Between a motor's flat pad and the foot of its terminal box, a seal must keep dust and splashing water out of both. With the box's centre as datum and x along the motor, the foot reaches from x = -29.5 to 8 and is 32 mm wide with 3 mm corners; an 8 mm wire hole lies at (-22, 0), two M4 screws with 8 mm round metal stand-offs at (-16.5, ±9), and two threaded holes through the foot at (0, ±7) must lie inside the sealed area. The stand-offs hold the gap at 1.2 mm, the two screws give all the clamping force, oil and grease may reach the joint, and 3,000 are needed a year.

Both screws sit toward one end of the foot, so the far end is the hard part: a full sheet there would push the foot up before it sealed. A window of 14.5 x 26 mm takes out over a third of the rubber and leaves a frame round the two threaded holes, 3 mm wide along the foot's edges. The frame needs less force, and has room to bulge.

Nitrile stands oil and grease. At 1.5 mm thick it is squeezed by 20 percent when the foot lands on its stand-offs. The screw holes are 8.6 mm, 0.3 mm clear of the stand-offs all round, so no rubber is caught under the metal. The narrowest web, between the wire hole and a screw hole, is about 2.2 mm.

The outline follows the foot. A steel-rule die cuts it, the holes and the window from sheet.

The model, in CadQuery:

```python
"""Base gasket."""

import cadquery as cq

GASKET_T = 1.5
LEAD_HOLE_D, LEAD_HOLE_Z, BASE_SCREW_Z, BASE_SCREW_PITCH = 8, 14.5, 20, 18
BOX_Z = 36.5
STANDOFF_R = 4
FOOT_FROM = -29.5
FOOT_TO = 8
FOOT_W = 32
FOOT_CORNER = 3
LEAD_HOLE_X, BASE_SCREW_X = LEAD_HOLE_Z - BOX_Z, BASE_SCREW_Z - BOX_Z
GASKET_LAND, WINDOW_CORNER = 3, 2
WINDOW_FROM, WINDOW_TO, WINDOW_W = BASE_SCREW_X + STANDOFF_R + GASKET_LAND, FOOT_TO - GASKET_LAND, FOOT_W - 2 * GASKET_LAND


def grid_of(x_pitch, y_pitch, x=0):
    return [(x + i * x_pitch / 2, j * y_pitch / 2) for i in ((-1, 1) if x_pitch else (0,)) for j in (-1, 1)]


BASE_HOLES = grid_of(0, BASE_SCREW_PITCH, BASE_SCREW_X)

window = (
    cq.Workplane("XY")
    .center((WINDOW_FROM + WINDOW_TO) / 2, 0)
    .rect(WINDOW_TO - WINDOW_FROM, WINDOW_W)
    .extrude(GASKET_T)
    .edges("|Z")
    .fillet(WINDOW_CORNER)
)

gasket = (
    cq.Workplane("XY")
    .center((FOOT_FROM + FOOT_TO) / 2, 0)
    .rect(FOOT_TO - FOOT_FROM, FOOT_W)
    .extrude(GASKET_T)
    .edges("|Z")
    .fillet(FOOT_CORNER)
    .faces(">Z")
    .workplane(origin=(0, 0, GASKET_T))
    .pushPoints([(LEAD_HOLE_X, 0)])
    .hole(LEAD_HOLE_D)
    .faces(">Z")
    .workplane(origin=(0, 0, GASKET_T))
    .pushPoints(BASE_HOLES)
    .hole(2 * (STANDOFF_R + 0.3))
    .cut(window)
)

result = gasket
```
